A cable gland on an outdoor connector needs a part that turns the nut's thrust into a grip on jackets of 5 to 7 mm and into pressure on a rubber seal. With the body's rim as datum, the body offers a bore 4.5 mm deep, 11 mm wide at its floor and 11.2 mm near the rim, holding a seal head 3 mm long that should be squeezed by a sixth, and three notches 2.2 mm wide and 1.2 deep at 120°; the seal's 9.6 mm sleeve runs out to 7.9 mm behind the rim. Around it all is the nut, 13.2 mm inside, whose 32° cone advances 2.5 mm and has narrowed to 11.8 mm at 9.5 mm behind the rim when tightening starts. It must not turn with the nut, and 4,000,000 are wanted yearly.

The grip comes from eight fingers that the cone bends inward. The cone's 2.5 mm advance closes their tips by 1.56 mm a side. I mould the ring in PA6, which stands that bend: 1.1 mm fingers, 8.5 mm long, reach about 3.5% strain and keep a slight set.

Closing takes 1.2 mm from each gap at the tips, so the slots are 1.3 mm wide. They are open at the end, so the mould pulls straight.

The last 1.5 mm of each finger is a blunt jaw. The jaws start at 7.5 mm, which lets the thickest cable through, and can close to 4.4 mm. On thick cables they land early and spare the rubber.

At the other end a 12.8 mm flange rests on the rim and a 2 mm spigot leaves the seal's head 2.5 mm of room. Three keys, 2 mm wide, fit the notches.

The model, in CadQuery:

```python
"""Claw ring. Keyed spigot, flange and a crown of fingers with jaws; x = 0 lies on the housing's rim"""

from math import radians, tan
import cadquery as cq

DRAFT = 0.6
GLAND_D = 11
LEAD_IN = 0.4
CLAWS, CLAW_D, CLAW_L, CLAW_SLOT, FLANGE_D, FLANGE_L, SPIGOT_L = 8, 11.8, 9.5, 1.3, 12.8, 1, 2
JAW_D, JAW_L = 7.5, 1.5  # blunt jaws on the claws' tips close to 4.4 and anchor the jacket
KEYS, KEY_W, KEY_L = 3, 2, 1  # they keep the claw ring from turning with the nut
SEAL_D = 9.6
TAPER = 2 * tan(radians(DRAFT))


def half_section(*rows):
    """The face between the X axis and an outline of (x, diameter) rows, to revolve."""
    points = [(rows[0][0], 0), *[(x, d / 2) for x, d in rows], (rows[-1][0], 0)]
    return cq.Workplane("XY").polyline(points).close()


def claw_bore():
    jaw_x = JAW_L - CLAW_L
    return half_section((-CLAW_L, JAW_D + LEAD_IN), (LEAD_IN / 2 - CLAW_L, JAW_D), (jaw_x - LEAD_IN / 2, JAW_D), (jaw_x, JAW_D + LEAD_IN),
                        (jaw_x, SEAL_D), (SPIGOT_L, SEAL_D + TAPER * (SPIGOT_L - jaw_x)))


keys = (
    cq.Workplane("YZ")
    .polarArray(FLANGE_D / 2, 90, 360, KEYS)
    .rect(3, KEY_W)
    .extrude(KEY_L)
    .intersect(cq.Workplane("YZ").circle(FLANGE_D / 2).extrude(KEY_L))
)
ring = (
    half_section((-CLAW_L, CLAW_D), (-FLANGE_L, CLAW_D + TAPER * CLAW_L), (-FLANGE_L, FLANGE_D), (0, FLANGE_D),
                 (0, GLAND_D), (SPIGOT_L, GLAND_D))
    .revolve(360, (0, 0, 0), (1, 0, 0))
    .union(keys)
    .cut(claw_bore().revolve(360, (0, 0, 0), (1, 0, 0)))
)

# The slots widen towards the claws' tips
slot_end = -FLANGE_L - CLAW_L
slot_end_w = CLAW_SLOT + TAPER * CLAW_L
slot = (
    cq.Workplane("XY", origin=(0, 0, SEAL_D / 2 - 2))
    .polyline([(-FLANGE_L, -CLAW_SLOT / 2), (-FLANGE_L, CLAW_SLOT / 2), (slot_end, slot_end_w / 2), (slot_end, -slot_end_w / 2)])
    .close()
    .extrude(4)
)
for i in range(CLAWS):
    ring = ring.cut(slot.rotate((0, 0, 0), (1, 0, 0), i * 360 / CLAWS))

result = ring
```
